Two cables from a robot's control cabinet plug in at the rear of its base, and this plate carries their two bulkhead housings and closes the opening behind them against dust. With heights from the floor and widths from the middle, the opening is 136 mm wide and runs from 54 to 136 mm in a flat upright face with a rubber gasket, and M4 threads lie at 75 mm to each side at heights 65 and 125, and in the middle at 47 and 142. The housings, centred 47 mm to each side at height 97, need cut-outs of 35 × 65 mm and M4 screws on 32 × 83 mm, while a battery board inside stands on four M3 posts on 46 × 70 mm round height 95; 300 sets are built a year.

A flat lid must press on a gasket and hold threads for two connectors that people pull on. Mild steel sheet of 4 mm gives an M4 thread nearly six turns, so no nuts are needed inside the box.

The outline is 162 × 105 mm. It covers the opening with 11 to 13 mm of land all round and takes in all six fixing holes, which are 4.5 mm. The corners are rounded to 6 mm.

Laser cutting makes the outline, both cut-outs and all holes in one pass, with no tool to pay for. The eight M4 and four M3 threads are then tapped in a jig. The board's posts fall between the cut-outs, where 59 mm of sheet remains. Tumbling takes off the burr that would cut the gasket, and paint keeps rust away. But paint and rubber also part the plate from the earthed base, and one of the cables feeds the motors from a 310 V link, so a chafed core could make the plate live. The upper left fixing screw, seen from outside, therefore earths the plate: it goes in dry, with a serrated washer 8 mm across under its head. On a soft gasket no screw pulls hard, so the teeth aren't left to cut through paint: a spot 10 mm across round that hole is masked, which also shows the fitter where the washer goes. Grease over the tightened joint keeps the bare steel from rusting. The base's designer is asked to keep paint out of the M4 thread behind it, 75 mm from the middle at height 125.

The part in build123d (millimetres):

```python
"""Connector plate."""

import math
from typing import NamedTuple
from build123d import *

EASE = 1  # depth of a countersink; this plate has none
PITCH = {3: 0.5, 4: 0.7, 5: 0.8, 6: 1, 8: 1.25, 10: 1.5, 12: 1.75}
CLEAR = {3: 3.4, 4: 4.5, 5: 5.5, 6: 6.6, 8: 9, 10: 11, 12: 13.5}  # ISO 273 medium
POINT = math.tan(math.radians(20))  # cone of a 140 degree drill


def grid(dx, dy, centre=(0, 0)):
    return [(centre[0] + i * dx / 2, centre[1] + j * dy / 2) for i, j in ((1, 1), (-1, 1), (-1, -1), (1, -1))]


def rounded(corners):
    """The circles (x, y, r) that round an anticlockwise polygon's corners (x, y, r); r is negative in a hollow."""
    circles = []
    for before, (x, y, r), after in zip(corners[-1:] + corners, corners, corners[1:] + corners):
        a, b = (Vector(x, y) - Vector(before[:2])).normalized(), (Vector(after[:2]) - Vector(x, y)).normalized()
        r = math.copysign(r, a.cross(b).Z)
        centre = Vector(x, y) + Vector(-a.Y - b.Y, a.X + b.X) * (r / (1 + a.dot(b)))
        circles.append((centre.X, centre.Y, r))
    return circles


def oblong(x0, x1, y0, y1, r):
    return rounded([(x0, y0, r), (x1, y0, r), (x1, y1, r), (x0, y1, r)])


def tangents(circles, inset=0):
    """For each circle of a wrapped outline: where the outline meets it, the middle of its arc, where it leaves, and its radius."""
    ways = [math.atan2(b[1] - a[1], b[0] - a[0]) - math.asin((b[2] - a[2]) / math.dist(a[:2], b[:2])) for a, b in zip(circles, circles[1:] + circles)]
    arcs = []
    for (x, y, r), arrive, leave in zip(circles, ways[-1:] + ways, ways):
        sweep = (leave - arrive) % math.tau - (r < 0) * math.tau
        arcs.append((*((x + (r - inset) * math.sin(t), y - (r - inset) * math.cos(t)) for t in (arrive, arrive + sweep / 2, leave)), r - inset))
    return arcs


def outline(circles, inset=0):
    """A face bounded by the lines and arcs that wrap the circles."""
    arcs = tangents(circles, inset)
    return Face(Wire([edge for a, b in zip(arcs, arcs[1:] + arcs) for edge in (Edge.make_three_point_arc(*a[:3]), Edge.make_line(a[2], b[0]))]))


def polygon(points):
    return Face(Wire.make_polygon(points))


def half_section(profile, plane):
    """A face through the plane's normal, from points (diameter, height)."""
    return polygon([plane.from_local_coords((d / 2, 0, z)) for d, z in profile])


class Holes(NamedTuple):
    """Holes from a face whose normal looks out of the metal; spot is a counterbore that rises by over from that face; sunk mouths are countersunk."""
    face: Plane
    at: list
    d: float
    depth: float
    tapped: bool = False
    through: bool = False
    spot: float = 0
    over: float = 0
    sunk: bool = False

    @property
    def mouth(self):
        return self.d + 2 * (EASE + self.over) * self.sunk

    @property
    def drill(self):
        return self.d - PITCH[self.d] if self.tapped else self.d

    @property
    def drilled(self):
        return self.depth + (3 * PITCH[self.d] if self.tapped and not self.through else 0)

    def places(self, lift=0):
        return [self.face.location * Pos(x, y, lift) for x, y in self.at]

    def threads(self):
        return [{"male": False, "d": self.d, "pitch": PITCH[self.d], "from": tuple(a.position), "to": tuple(b.position)} for a, b in zip(self.places(), self.places(-self.depth))]


def tapped(face, at, m, depth, **more):
    return Holes(face, at, m, depth, True, **more)


def drill(*patterns):
    for h in patterns:
        mouth = [(0, h.over), (h.spot, h.over), (h.spot, 0), (h.d, 0)] if h.spot else [(0, h.over), (h.mouth, h.over)] + [(h.d, -EASE)] * h.sunk
        core = [(h.drill, -h.depth), (h.drill, -h.drilled)] if h.drilled > h.depth else []
        tip = -h.drilled - (0 if h.through else h.drill / 2 * POINT)
        tool = Solid.revolve(half_section([*mouth, (h.d, -h.depth), *core, (0, tip)], Plane.XY), 360, Axis.Z)
        with Locations(*h.places()):
            add(tool, mode=Mode.SUBTRACT)


BOX_FACE = -172
REAR = Plane((BOX_FACE, 0, 0), (0, -1, 0), (-1, 0, 0))
PANEL = oblong(-81, 81, 42, 147, 6)
PANEL_SCREWS = tapped(REAR, [*grid(150, 60, (0, 95)), (0, 47), (0, 142)], 4, 8)  # the one at (-75, 125) earths the plate: a spot of 10 round its hole is masked from paint outside
PLUGS_AT = [(-47, 97), (47, 97)]  # size 10B bulkhead housings: cut-out 35 x 65, holes 32 x 83
PLUG_HOLES = [p for at in PLUGS_AT for p in grid(32, 83, at)]
PANEL_SHEET = 4
BOARD_AT = (0, 95)
BOARD_HOLES = grid(46, 70)
SLOT_TRAVEL = 2.5
PLUG_THREADS = tapped(Plane.XY.offset(PANEL_SHEET), PLUG_HOLES, 4, PANEL_SHEET, through=True)
STANDOFF_THREADS = tapped(Plane.XY.offset(PANEL_SHEET), [(x + BOARD_AT[0], y + BOARD_AT[1]) for x, y in BOARD_HOLES], 3, PANEL_SHEET, through=True)
face = outline(PANEL)
thickness = PANEL_SHEET
holes = [(PANEL_SCREWS.at, CLEAR[4])]
slots = ()
windows = [outline(oblong(x - 17.5, x + 17.5, y - 32.5, y + 32.5, 2)) for x, y in PLUGS_AT]
threads = [PLUG_THREADS, STANDOFF_THREADS]

with BuildPart() as piece:
    with BuildSketch():
        add(face)
        for points, d in holes:
            with Locations(*points):
                Circle(d / 2, mode=Mode.SUBTRACT)
        for points, width in slots:
            with Locations(*points):
                SlotCenterToCenter(SLOT_TRAVEL, width, mode=Mode.SUBTRACT)
        for window in windows:
            add(window, mode=Mode.SUBTRACT)
    extrude(amount=thickness)
    drill(*threads)

result = piece.part
```
